When the sheet-steel housings of a carrier are lowered onto their hulls by crane, two people steady them with cords. This part is the eye for a cord, one on each side of each housing. Datum: its centre on the panel's outer face.

- Panel: upright, 3.04 mm steel, flat around the datum.
- Louvre slots lie from 19 mm below the datum downwards.
- Cord: up to 12 mm thick, hooked or tied on, pulled outwards with up to 300 N.
- It stays on the vehicle, which brushes past branches, so it should stand out little and have no sharp corners.
- Rain and mud.
- Yearly quantity: 80.

A flat bow, cut in one piece, does this without bending. It is laser-cut from 6.35 mm S235, tumbled to take off the sharp edges, and welded to the panel by its two feet. It lies level, so it takes up only 3.2 mm below the datum and clears the louvres by 16 mm.

The opening is 98 mm long and 14 mm deep, enough for a 12 mm cord. The bow stands out 22 mm in all, with outer corners of 12 mm radius, so branches slide off.

What remains over the opening is a bar 8 mm deep. With 300 N in the middle of 106 mm, taken as simply supported, it sees 300 × 106 / 4 / (6.35 × 8² / 6) = 117 MPa, half of the steel's yield. The feet are 8 mm wide as well, and the inner corners have a 6 mm radius where bar and feet meet.

CAD program (FreeCAD, mm):

```python
"""Pull."""

import FreeCAD as App
import Part
from FreeCAD import Vector

HULL = 6.35


def upright(shape, y):
    """The edges along z at height y of the profile."""
    return [e for e in shape.Edges
            if abs(e.CenterOfMass.z) < 1e-3 and abs(e.CenterOfMass.y - y) < 1e-3]


points = [(-57, 0), (-49, 0), (-49, 14), (49, 14), (49, 0), (57, 0), (57, 22), (-57, 22)]
corners = [Vector(x, y, -HULL / 2) for x, y in points]
pull = Part.Face(Part.makePolygon(corners + corners[:1])).extrude(Vector(0, 0, HULL))
pull = pull.makeFillet(12, upright(pull, 22))
pull = pull.makeFillet(6, upright(pull, 14))

result = pull
Part.show(result)
```
